- Lower half of the hand-held body of a torque-measuring adapter. It carries a steel shaft and two AAA cells. 30,000 a year, at low cost.
- Datum: shaft axis; x from the body's middle toward the ratchet, z up.
- Upper half: meets it at z 0; octagon 50 across flats, 60 long, ends 42 wide. Rebates 38.2 × 1.2, 1.6 deep, at y ±23.5. Pilots for 1.7 × 6.5 screws at x ±23.5, y ±21.7.
- Shaft: 18 across up to x 12, 22 from x 14; cross pin 5 × 40 along y at x 8. Ahead of x 3 nothing may touch it.
- Cells: 10.5 × 44.5 at most, at y ±7.8, z −17.8. Contact plates 0.3 thick, 8 wide at x −25 (two) and 23.6 wide at x 25 (one), with 2.6 wide tabs going up.
- Battery door: 52 × 31, 1.6 thick, M2 screws at x ±15, through bosses that stand 1.5 high on its inside.
- Hand twist 5 N m; oil; 1 m drops.

The body must turn with the shaft yet leave its front free. Two ribs cradle the shank and webs carry the cross pin, all 0.08 mm tight, as is the rear wall on the 22 mm head. The front hole is 18.8 mm, 0.4 clear all round. At the outer webs, 17.75 mm out, a 5 N m twist is 5,000 / 35.5 = 141 N an end.

I mould it in ABS, tough and cheap at this volume, with 2 mm main walls and no opening that needs a slide. The cell bay is 26.4 mm wide under a 1.2 mm roof. Slots take the contact plates and their tabs. Two posts between the cells take brass inserts, as the door is opened often. Behind the door's seat the wall steps inward to stay 1.8 mm thick.

Screw wells end 1.5 mm below the seam, so a 6.5 mm screw reaches 5 mm into the upper half. Lips 1.5 mm high enter the rebates.

CAD program (FreeCAD, mm):

```python
"""Lower shell."""

import FreeCAD as App
import Part
from FreeCAD import Vector
from math import copysign, cos, pi, radians, sqrt, tan

FLATS, LENGTH, END_D, BEVEL = 50, 60, 42, 30
HALF = FLATS / 2
CORNER_R, EDGE_R = 1.5, 0.8
SIDE_DRAFT, DRAFT, RIB_DRAFT = 2, 1, 0.75
WALL, RIB = 2, 1.2
LAP_H = 1.5
LAP_L = 38
COS45 = cos(radians(45))
SINK_D, SHELL_SCREWS = 3.4, [(x, y) for x in (-23.5, 23.5) for y in (-21.7, 21.7)]
CLEAR_D = 2
SEAT = 1.5
BOSS_D = SINK_D + 2 * RIB
FIT = 0.15  # play a side round pieces that lie in a moulded pocket
COVER_L = 52
COVER_W = 31
COVER_R = 2
COVER_T, COVER_SCREWS, COVER_BOSS_D, COVER_BACKING = 1.6, [(-15, 0), (15, 0)], 5.2, 1.8
INSERT_D, INSERT_L = 3, 4
COVER_SEAM_Z = COVER_W / 2 - HALF / COS45
COVER_SEAT_Z = -HALF + COVER_T
POST_END = COVER_SEAT_Z + SEAT
CELL_Y = 7.8
BAY_L, BAY_W, BAY_ROOF, BAY_LIP = 50, 26.4, -12.45, 1.7
PLATE_W = 8
PLATE_LAP = 0.9
PLATE_SLOT = 0.5
TAB_SLOT = (1, 3.2)
LINK_W = PLATE_W + 2 * CELL_Y
HEAD_X = 13
SHANK_D = 18
SHAFT_HEAD_D = 22
PIN_X = 8
PIN_D = 5
SADDLE_Y, SADDLE_W, SADDLE_WALL, WEB_Y = 17, 9.6, 1.5, 11.5
NIP, FRONT_GAP = 0.08, 0.4  # the shells clamp pin, shank and head, all behind x 3, and stand clear ahead of it

ORIGIN, X, Y, Z = Vector(0, 0, 0), Vector(1, 0, 0), Vector(0, 1, 0), Vector(0, 0, 1)


def polygon(points):
    """A flat face with the given corners."""
    return Part.Face(Part.makePolygon([*points, points[0]]))


def bar_along_x(section, half_length):
    """A bar with a section of (y, z) corners, reaching half_length each way from the middle."""
    return polygon([Vector(-half_length, y, z) for y, z in section]).extrude(X * (2 * half_length))


def turned(profile):
    """A solid of revolution about the X axis, from (x, radius) corners."""
    return polygon([Vector(x, r, 0) for x, r in profile]).revolve(ORIGIN, X, 360)


def tapered(length, width, height, draft_x, draft_y):
    """A block, length by width at z 0, that narrows upward, or downward if height is negative."""
    a, b, h = length / 2, width / 2, abs(height)
    far_a, far_b = a - h * tan(radians(draft_x)), b - h * tan(radians(draft_y))
    wedge = Part.makeWedge(-a, 0, -b, -far_b, -far_a, a, h, b, far_b, far_a)
    return wedge.rotated(ORIGIN, X, copysign(90, height))


def prism(inset=0):
    """The octagonal bar, its sides drafted from the seam."""
    half = HALF - inset
    side_z = half * (sqrt(2) - 1) / (1 - tan(radians(SIDE_DRAFT)))
    quarter = [(half * sqrt(2) - side_z, side_z), (half * tan(pi / 8), half)]
    upper = [(half, 0), *quarter, *[(-y, z) for y, z in reversed(quarter)]]
    section = [*upper, *[(-y, -z) for y, z in upper]]
    bar = bar_along_x(section, LENGTH)
    if not inset:
        long_edges = [e for e in bar.Edges if abs(e.CenterOfMass.x) < 1 and abs(e.CenterOfMass.z) > 1]
        bar = bar.makeFillet(CORNER_R, long_edges)
    return bar


def half_form(side, inset=0):
    """The housing's solid form above (1) or below (-1) the seam."""
    end, run = LENGTH / 2 - inset, FLATS / 4
    end_r = END_D / 2 - inset * tan(radians(BEVEL / 2))
    back = end - run * tan(radians(BEVEL))
    form = (
        turned([(-back, end_r + run), (-end, end_r), (-end, 0), (end, 0), (end, end_r), (back, end_r + run)])
        .common(prism(inset))
        .common(tapered(2 * end, 2 * FLATS, side * FLATS, DRAFT, DRAFT))
        .removeSplitter()
    )
    if not inset:
        bevel_edges = [
            e
            for face in form.Faces
            if isinstance(face.Surface, Part.Cone)
            for e in face.Edges
            if abs(e.CenterOfMass.z) > 0.1 and abs(e.CenterOfMass.x) < end - 1
        ]
        form = form.makeFillet(EDGE_R, bevel_edges)
    return form


def pegs(places, d, z, height, draft=RIB_DRAFT):
    """Posts or core pins, d across at z; a positive draft narrows them toward the far end."""
    far_r = d / 2 - abs(height) * tan(radians(draft))
    cones = []
    for x, y in places:
        foot = Vector(x, y, z)
        cone = Part.makeCone(d / 2, far_r, abs(height), foot, Z if height > 0 else -Z)
        # the cone's seam line faces the outer wall, so that it splits no open face
        cones.append(cone.rotated(foot, Z, copysign(90, y * height)))
    return Part.makeCompound(cones)


def flared(x, y, length, width, z=0, draft=RIB_DRAFT):
    """A block of HALF's depth below z, length by width at its top and wider toward its foot."""
    spread = 2 * HALF * tan(radians(draft))
    return tapered(length + spread, width + spread, HALF, draft, draft).translated(Vector(x, y, z - HALF))


def shaft_holes():
    """The holes in both end walls: the front one stands clear of the shaft, the rear one closes on its head."""
    inner = LENGTH / 2 - WALL - 1
    front = Part.makeCylinder(SHANK_D / 2 + FRONT_GAP, FLATS, Vector(-inner - FLATS, 0, 0), X)
    rear = Part.makeCylinder((SHAFT_HEAD_D - NIP) / 2, FLATS, Vector(inner, 0, 0), X)
    return Part.makeCompound([front, rear])


def lap():
    """The lower shell's lip along both sides."""
    y = (FLATS - 1.5 * WALL) / 2
    lip = tapered(LAP_L, WALL / 2, LAP_H, SIDE_DRAFT, SIDE_DRAFT)
    return Part.makeCompound([lip.translated(Vector(0, -y, 0)), lip.translated(Vector(0, y, 0))])


def saddles():
    """A box on each side wall, below the seam, notched for the cross pin.
    Two ribs join the boxes and cradle the shank, and two more webs carry the pin."""
    rib_x = (SADDLE_W - SADDLE_WALL) / 2
    ribs = [flared(PIN_X + way * rib_x, 0, SADDLE_WALL, 2 * HALF) for way in (-1, 1)]
    for y in (SADDLE_Y, WEB_Y):
        for way in (-1, 1):
            ribs.append(flared(PIN_X, way * (y + SADDLE_WALL / 2), 2 * rib_x, SADDLE_WALL))
    boxes = ribs[0].multiFuse(ribs[1:]).removeSplitter()
    pin = Part.makeCylinder((PIN_D - NIP) / 2, 2 * FLATS, Vector(PIN_X, -FLATS, 0), Y)
    shank, head = (SHANK_D - NIP) / 2, (SHAFT_HEAD_D - NIP) / 2
    shaft = turned([(0, 0), (HEAD_X + 1, 0), (HEAD_X + 1, head), (HEAD_X - 1, shank), (0, shank)])
    return boxes.cut(pin).cut(shaft)


def rounded_block(length, width, r, draft):
    """A block from the underside up to the seam, its corners rounded to r at the foot."""
    parts = [
        tapered(length, width - 2 * r, HALF, draft, 0),
        tapered(length - 2 * r, width, HALF, 0, draft),
    ]
    far_r = r - HALF * tan(radians(draft))
    for turn, (way_x, way_y) in enumerate([(1, 1), (-1, 1), (-1, -1), (1, -1)]):
        corner = Part.makeCone(r, far_r, HALF, ORIGIN, Z, 90).rotated(ORIGIN, Z, 90 * turn)
        parts.append(corner.translated(Vector(way_x * (length / 2 - r), way_y * (width / 2 - r), 0)))
    return parts[0].multiFuse(parts[1:]).removeSplitter().translated(Vector(0, 0, -HALF))


def cover_form(play=0):
    """The cover as a bent strip, its long edges square to the slopes; with play, its seat in the shell."""
    y, z = COVER_W / 2 + COS45 * play, COVER_SEAM_Z + COS45 * play
    side = [(y + WALL, z - WALL), (y - WALL, z + WALL)]
    block = rounded_block(
        COVER_L + 2 * play, COVER_W + 3 * play, COVER_R + play, DRAFT if play else RIB_DRAFT
    )
    return (
        bar_along_x([*side, *[(-a, b) for a, b in reversed(side)], (0, -FLATS)], LENGTH / 2)
        .common(block)
        .cut(prism(COVER_T))
    )


def lower_room():
    """The hollow of the lower shell, round the cell bay and the screw wells; the wall steps in behind the cover's seat."""
    backing_top = COVER_SEAM_Z + COVER_T * COS45 + FIT + COVER_BACKING
    backing = Part.makeBox(
        LENGTH, FLATS, HALF, Vector(-LENGTH / 2, -FLATS / 2, backing_top - HALF)
    ).cut(prism(COVER_T + COVER_BACKING))
    return (
        half_form(-1, WALL)
        .cut(backing)
        .cut(flared(0, 0, BAY_L + 2 * RIB, BAY_W + 2 * RIB, BAY_ROOF + RIB, DRAFT))
        .cut(pegs(SHELL_SCREWS, BOSS_D, 0, -HALF, -RIB_DRAFT))
        .cut(saddles())
    )


plates = [(-1, -CELL_Y, PLATE_W), (-1, CELL_Y, PLATE_W), (1, 0, LINK_W)]  # end, y, width
shell = half_form(-1).cut(lower_room()).cut(shaft_holes()).cut(cover_form(FIT)).fuse(lap())

# cell bay, with a T slot for each contact plate
bay = flared(0, 0, BAY_L - 2 * BAY_LIP, BAY_W, BAY_ROOF)
slots = []
for end, y, width in plates:
    slots.append(flared(end * (BAY_L / 2 - BAY_LIP), y, 2 * BAY_LIP, width - 2 * PLATE_LAP, BAY_ROOF))
    slots.append(flared(end * (BAY_L - PLATE_SLOT) / 2, y, PLATE_SLOT, width + 2 * FIT, BAY_ROOF))
shell = shell.cut(bay.multiFuse(slots).removeSplitter())

# the plates' tabs pass through the roof
tab = tapered(*TAB_SLOT, RIB, RIB_DRAFT, RIB_DRAFT)
tab_x = (BAY_L - TAB_SLOT[0]) / 2
tabs = Part.makeCompound(
    [tab.translated(Vector(x, y, BAY_ROOF)) for x in (-tab_x, tab_x) for y in (-CELL_Y, CELL_Y)]
)
shell = shell.cut(tabs)

# posts for the cover's inserts, which also part the cells
inserts = Part.makeCompound(
    [Part.makeCylinder(INSERT_D / 2, INSERT_L + 1, Vector(x, y, POST_END)) for x, y in COVER_SCREWS]
)
shell = (
    shell.fuse(pegs(COVER_SCREWS, COVER_BOSS_D, BAY_ROOF, POST_END - BAY_ROOF))
    .cut(inserts)
    .cut(pegs(COVER_SCREWS, CLEAR_D, POST_END, BAY_ROOF - POST_END))
    .cut(pegs(SHELL_SCREWS, SINK_D, -SEAT, -HALF, -RIB_DRAFT))
    .cut(pegs(SHELL_SCREWS, CLEAR_D, -SEAT, SEAT))
)

result = shell.removeSplitter()
Part.show(result)
```
